- Ten a year, one for each load-carrying suit.
- The part spreads the load of a thin sheet deck into a single force sensor below it.
- Datum: the sensor's centre; x across, y toward the wearer.
- Sensor: flat face 120 mm across, six M8 on a 100 mm circle, 50 mm pilot, 6 mm dowel at (0, 38).
- Deck: 3 mm sheet lying on top, held by M4 countersunk screws at (0, −150), (0, 110), (±190, −110) and (±224, 80).
- Load: 400 N on the deck, up to half of it at one front corner.
- In training the 39 kg suit may hang from the carrier; its weight then comes through the two rear corner points.
- Indoor use. Low mass matters, because the wearer's suit carries it.

Six points round one hub call for a flat star. I cut it by water jet from 10 mm plate of 7075, because a laser's heat leaves fine cracks in this alloy's edges, and drill the holes in a jig; the plate is thick enough for M4 threads and for sunk M8 heads.

The hub is 130 mm across, a little more than the sensor. Each arm tapers to 20 mm at its screw. A front corner arm is about 34 mm wide where it leaves the hub, 154 mm from the screw: 200 N × 154 mm / 568 mm³ = 54 MPa.

The two rear corner arms start wider, 72 mm at the centre, because the hanging suit pulls on them alone. Half of 39 kg gives 191 N × 173 mm / 963 mm³ = 34 MPa, which leaves room for a jerk in the slings. Between the arms there is only air, which saves mass.

CAD program (build123d, mm):

```python
"""Carrier frame. Six arms that spread the deck's load from the force sensor.
The sensor's centre lies at (0, 210) here, and its face at z = 0, under the frame."""

import math
from build123d import *

CLEAR = {3: 3.4, 4: 4.5, 5: 5.5, 6: 6.6, 8: 9}
DECK_SCREWS = [(0, 60), (0, 320)] + [(k * x, y) for k in (1, -1) for x, y in ((190, 100), (224, 290))]
FRAME = 10
SENSOR_D = 120
SENSOR_Y = 210
SENSOR_PCD = 100
SENSOR_PILOT = 50
SENSOR_DOWEL = (0, 38)
SENSOR_PIN = 6
DOWN = (Align.CENTER, Align.CENTER, Align.MAX)
CUT = Mode.SUBTRACT


def polar(r, angle, x=0, y=0):
    return x + r * math.cos(math.radians(angle)), y + r * math.sin(math.radians(angle))


def bolt_circle(d, count, first=0, x=0, y=0):
    return [polar(d / 2, first + k * 360 / count, x, y) for k in range(count)]


def joined(runs):
    """A face bounded by corners (one point) and arcs (three points), with straight lines between them."""
    with BuildSketch(mode=Mode.PRIVATE) as sketch:
        with BuildLine():
            for run, after in zip(runs, runs[1:] + runs[:1]):
                if len(run) == 3:
                    ThreePointArc(*run)
                if (Vector(run[-1]) - Vector(after[0])).length > 1e-6:
                    Line(run[-1], after[0])
        make_face()
    return sketch.sketch


def wrapped(circles):
    """The outline of a band led anticlockwise round circles (x, y, r)."""
    leave = [math.degrees(math.atan2(b[1] - a[1], b[0] - a[0]) - math.acos((a[2] - b[2]) / math.dist(a[:2], b[:2])))
             for a, b in zip(circles, circles[1:] + circles[:1])]
    return joined([[polar(r, leave[k - 1] + f * ((leave[k] - leave[k - 1]) % 360), x, y) for f in (0, 0.5, 1)] for k, (x, y, r) in enumerate(circles)])


def disc(d, x=0, y=0):
    return Face(Wire.make_circle(d / 2, Plane((x, y, 0))))


def facing(point, way):
    return Location(Plane(origin=point, z_dir=way))


def on_z(z, spots, way=1):
    """Places on a face square to Z; way is the side that is open."""
    return [facing((x, y, z), (0, 0, way)) for x, y in spots]


def holes(places, d, depth, mouth=0):
    """Plain holes; mouth is the diameter of a 90 degree lead-in or countersink."""
    with Locations(*places):
        Cylinder(d / 2, depth, align=DOWN, mode=CUT)
        if mouth:
            Cone(d / 2, mouth / 2, (mouth - d) / 2, align=DOWN, mode=CUT)


COUNTERSUNK = {4: (8.96, 0, 2.5), 5: (11.2, 0, 3), 6: (13.44, 0, 4), 8: (17.92, 0, 5)}

with BuildPart() as frame:
    with BuildSketch() as arms:
        add(disc(SENSOR_D + 10, 0, SENSOR_Y))
        for x, y in DECK_SCREWS:
            add(wrapped([(0, SENSOR_Y, 36 if x and y > SENSOR_Y else 20), (x, y, 10)]))  # in its slings the suit hangs on the rear two
        fillet([v for v in arms.vertices() if abs(math.hypot(v.X, v.Y - SENSOR_Y) - SENSOR_D / 2 - 5) < 0.01 and abs(v.Y - SENSOR_Y) > 0.1], 6)
    extrude(amount=FRAME)
    holes(on_z(FRAME, [(0, SENSOR_Y)]), SENSOR_PILOT + 0.2, FRAME)
    holes(on_z(FRAME, bolt_circle(SENSOR_PCD, 6, 0, 0, SENSOR_Y)), CLEAR[8], FRAME, COUNTERSUNK[8][0])
    holes(on_z(FRAME, [(0, SENSOR_Y + SENSOR_DOWEL[1])]), SENSOR_PIN, FRAME)
    holes(on_z(FRAME, DECK_SCREWS), 4, FRAME)

result = frame.part
```
